Where the 7 mm power lead leaves a 200 V servo motor, a small housing covers the wires, holds the lead against pull, push and twist, and seals to IP55. Take the middle of its place on the motor's flat top as zero, x to the right and y rearward. The lead runs forward along x = 0, 5.5 mm above the top; crimped on it is a hexagon ring, 8 mm across flats, from y = -8 to -4, and behind that a rubber bush 9.4 mm wide, to -2, must be squeezed. A 1.5 mm gasket under the rim needs squeezing to 1.15. M2 threads stand at (-8.2, -7.7) and (8.2, 7.7). Inside, an earth tag at (-4.85, 2.1) and its wire reach 8.3 mm high, and wires go down at (1, 1.3). Another housing begins at y = 12. Yearly: 60,000.

The lead comes with its ring and bush already on, so the block must drop over them from above: the pockets for them open downward, which also lets it leave a simple mould. It is of flame-retardant PBT with 30% glass, with walls of 1.5 mm.

The ring lies in a pocket with 0.1 mm of play. Its flats stop twist, and its front end stops pull. Behind it a saddle of 8.9 mm presses the bush's wall from 1.2 to 0.95 mm, a fifth, and a back wall 1.2 mm thick stops bush and jacket, and with them any push on the lead, but lets the cores by.

The rim stands 1.15 mm up, on feet at the two screw corners. They bear on the motor, so the screws can't crush the gasket further. The screws sit in notches at 6.5 mm, on solid columns.

Outside it is 21 × 20 × 11.7 mm, with sloped shoulders and 3° of draft.

CAD program (CadQuery, mm):

```python
"""Power outlet block."""

import math
import cadquery as cq

MOULD_DRAFT = 1
MOULD_R = 0.4  # inside corners
THREADS = {2: (0.4, 1.6, 2.4), 2.5: (0.45, 2.05, 2.9), 3: (0.5, 2.5, 3.4)}
POWER_CABLE_D = 7
POWER_BLOCK = (21, 20, 11.7)
POWER_SHOULDER = (6, 9.2)  # half the width of the top, height of the sides
POWER_ROOF_FALL = 2
POWER_SCREWS = ((-8.2, -7.7), (8.2, 7.7))
POWER_SCREW_SEAT = 6.5
POWER_NOTCH = 4.5
POWER_COLUMN = 5.8
POWER_CABLE_H = 5.5
LEAD_PLAY = 0.3  # of the leads in their blocks
POWER_RING = (6.2, 8, 4)  # as crimped: bore, across flats, length
POWER_RING_Y = -8  # from the middle of the block
RING_PLAY = 0.1  # of the crimp rings in their pockets
BUSH_Y = POWER_RING_Y + POWER_RING[2]
BUSH_L = 2
JACKET_END = BUSH_Y + BUSH_L
SADDLE_W = 8.9  # squeezes the bush's wall by a fifth
SADDLE_WALL = 1.6
SADDLE_BACK = (5.2, 1.2)  # stops jacket and bush, and lets the cores by: width of its arch, thickness
BLOCK_WALL = 1.5
GASKET_GAP = 1.15
BLOCK_DRAFT = 3


def slope(angle):
    return math.tan(math.radians(angle))


def power_corners(size, radius, z):
    """Squares that reach so far into the two corners where the power block's screws stand."""
    square = cq.Sketch().rect(2 * size, 2 * size).vertices().fillet(radius)
    corners = [(math.copysign(POWER_BLOCK[0] / 2, x), math.copysign(POWER_BLOCK[1] / 2, y)) for x, y in POWER_SCREWS]
    return cq.Workplane("XY", origin=(0, 0, z)).pushPoints(corners).placeSketch(square)


def power_room():
    x, y = POWER_BLOCK[0] / 2 - BLOCK_WALL, POWER_BLOCK[1] / 2 - BLOCK_WALL
    column_x, column_y = POWER_BLOCK[0] / 2 - POWER_COLUMN, POWER_BLOCK[1] / 2 - POWER_COLUMN
    return (
        cq.Workplane("XY")
        .moveTo(-column_x, -y)
        .lineTo(x - 1, -y)
        .tangentArcPoint((1, 1))
        .lineTo(x, column_y)
        .lineTo(column_x + 2, column_y)
        .tangentArcPoint((-2, 2))
        .lineTo(column_x, y)
        .lineTo(-x + 1, y)
        .tangentArcPoint((-1, -1))
        .lineTo(-x, -column_y)
        .lineTo(-column_x - 2, -column_y)
        .tangentArcPoint((2, -2))
        .close()
    )


def power_roof(inset):
    """All that lies under the block's roof, which has sloped shoulders and falls to the rear."""
    (top, side), half, height = POWER_SHOULDER, POWER_BLOCK[0] / 2, POWER_BLOCK[2]
    drop = (height - side) / (half - top)
    top -= inset * 0.27
    ridge, eaves = height - inset, height - inset - (2 * half - top) * drop
    points = [(-2 * half, -1), (2 * half, -1), (2 * half, eaves), (top, ridge), (-top, ridge), (-2 * half, eaves)]
    front = cq.Wire.makePolygon([cq.Vector(x, -POWER_BLOCK[1] / 2, z) for x, z in points], close=True)
    run = 2 * POWER_BLOCK[1]
    roof = cq.Solid.extrudeLinear(front, [], cq.Vector(0, run, -run * slope(POWER_ROOF_FALL)))
    return cq.Workplane(obj=roof)


def lead_arch(width, floor, y):
    """An arch round the power lead, at y from the middle of the block."""
    foot = width / 2 + (POWER_CABLE_H - floor) * slope(MOULD_DRAFT)
    return (
        cq.Workplane("XZ", origin=(0, y, 0))
        .moveTo(-width / 2, POWER_CABLE_H)
        .lineTo(-foot, floor)
        .lineTo(foot, floor)
        .lineTo(width / 2, POWER_CABLE_H)
        .threePointArc((0, POWER_CABLE_H + width / 2), (-width / 2, POWER_CABLE_H))
        .close()
    )


def power_block_blank():
    """The block's outside, before it is hollowed."""
    width, length, height = POWER_BLOCK
    plan = cq.Sketch().rect(width, length).vertices().fillet(1)
    base = cq.Workplane("XY", origin=(0, 0, GASKET_GAP))
    blank = base.placeSketch(plan).extrude(height, taper=BLOCK_DRAFT).intersect(power_roof(0))
    # two feet limit the gasket's squeeze
    feet = (
        base.placeSketch(plan)
        .extrude(-GASKET_GAP, taper=MOULD_DRAFT)
        .intersect(power_corners(POWER_NOTCH - 0.2, 1.5, GASKET_GAP).extrude(-GASKET_GAP, taper=MOULD_DRAFT))
    )
    notches = power_corners(POWER_NOTCH, 2, POWER_SCREW_SEAT).extrude(height, taper=-MOULD_DRAFT)
    return blank.union(feet).cut(notches)


def power_saddle():
    """Behind the block's front wall: a pocket that holds the crimp ring by its flats and front end, then the seat that presses the bush."""
    _, flats, length = POWER_RING
    height = POWER_BLOCK[2]
    lean = 2 * POWER_CABLE_H * slope(MOULD_DRAFT / 2)
    spread = 2 * height * slope(MOULD_DRAFT)
    saddle = (
        cq.Workplane("XY", origin=(0, JACKET_END + SADDLE_BACK[1] - POWER_BLOCK[1] / 4, height))
        .rect(SADDLE_W + 2 * SADDLE_WALL + spread, POWER_BLOCK[1] / 2 + spread)
        .extrude(-height, taper=MOULD_DRAFT)
        .cut(lead_arch(SADDLE_BACK[0], -1, 0).extrude(-BUSH_Y))
    )
    ring_room = (
        cq.Workplane("XY", origin=(0, POWER_RING_Y + length / 2, 0))
        .rect(flats + RING_PLAY + lean, length + RING_PLAY + lean)
        .extrude(POWER_CABLE_H + flats / 2 / math.cos(math.radians(30)), taper=MOULD_DRAFT / 2)
    )
    bush_room = (
        cq.Workplane("XY", origin=(0, BUSH_Y + BUSH_L / 2, 0))
        .rect(2 * SADDLE_W, BUSH_L + lean)
        .extrude(height, taper=MOULD_DRAFT / 2)
        .intersect(lead_arch(SADDLE_W, -1, 0).extrude(POWER_BLOCK[1]))
    )
    return saddle, ring_room.union(bush_room)


saddle, seats = power_saddle()
hollow = (
    power_room()
    .extrude(POWER_BLOCK[2], taper=BLOCK_DRAFT)
    .intersect(power_roof(BLOCK_WALL))
    .edges("not <Z")
    .fillet(MOULD_R)
    .cut(saddle)
)
screw_holes = (
    cq.Workplane("XY")
    .pushPoints(POWER_SCREWS)
    .circle(THREADS[2][2] / 2)
    .extrude(POWER_SCREW_SEAT, taper=MOULD_DRAFT / 2)
)
block = (
    power_block_blank()
    .cut(hollow)
    .cut(seats)
    .cut(lead_arch(POWER_CABLE_D + LEAD_PLAY, 0, BUSH_Y - 1).extrude(POWER_BLOCK[1] / 2))
    .cut(screw_holes)
)

result = block
```
